An infrared sensor inside a robot measures the distance to the wall beside it. It looks out through an opening in the robot's curved bumper, which this part closes.

- At the opening's middle the bumper's inner face has a radius of 168.6 mm and its outer face 170.8 mm. Both lean outward by 0.6 degrees toward the top.
- The opening is 36.4 mm wide and up to 30.9 mm high at the inner face, with corners of about 3 mm. Its edges flare outward by 14 degrees.
- The sensor's two eyes, 6.4 mm across and 12 mm apart, must see out; people should not see in.
- Behind the bumper's inner face, 5 mm are free.
- The bumper strikes furniture: the window may not be pushed in or out, or catch on anything.
- Volume: 100,000 a year.

The window has to pass infrared, look black and take knocks. Polycarbonate dyed for infrared does all three, and injection moulding gives both curved faces a smooth surface.

The pane is 36 × 30 mm, which leaves 0.2 to 0.5 mm round it at the inner face and, with the flare, up to 1 mm outside. Its outer face continues the bumper's curve and lean, so nothing catches.

Behind it a flange reaches 2 mm further all round and lies on the bumper's inner face. It stops the pane from being pushed outward and gives a hidden area for glue, which holds it against a push inward. The flange is about 1.3 mm thick, well within the 5 mm, and the pane with its backing 3.5 mm. The mould parts on the flange, so its line is out of sight.

CAD program (CadQuery, mm):

```python
"""Side window."""

import math
import cadquery as cq

DRAFT = 0.6
BUMPER_IN = 168.2
BUMPER_WALL = 2.2
STRIP_Z = 16.5
WINDOW_Z = 51
SIDE_WINDOW = (36, 30)


def bumper_radius(z, offset=0):
    return BUMPER_IN + offset + (z - STRIP_Z) * math.tan(math.radians(DRAFT))


def bumper_ring(inner, outer):
    corners = [(bumper_radius(z, r), z) for r, z in ((inner, 25), (outer, 25), (outer, 74), (inner, 74))]
    return cq.Workplane("XZ").polyline(corners).close().revolve(360, (0, 0, 0), (0, 1, 0))


def window_prism(size, grow, reach=175):
    return (
        cq.Workplane("XZ", origin=(0, -160, WINDOW_Z))
        .rect(size[0] + 2 * grow, size[1] + 2 * grow)
        .extrude(reach - 160)
        .edges("|Y")
        .fillet(3 + grow)
    )


size = SIDE_WINDOW

pane = bumper_ring(-0.5, BUMPER_WALL).intersect(window_prism(size, 0))
flange = bumper_ring(-1.3, -0.03).intersect(window_prism(size, 2))

result = pane.union(flange)
```
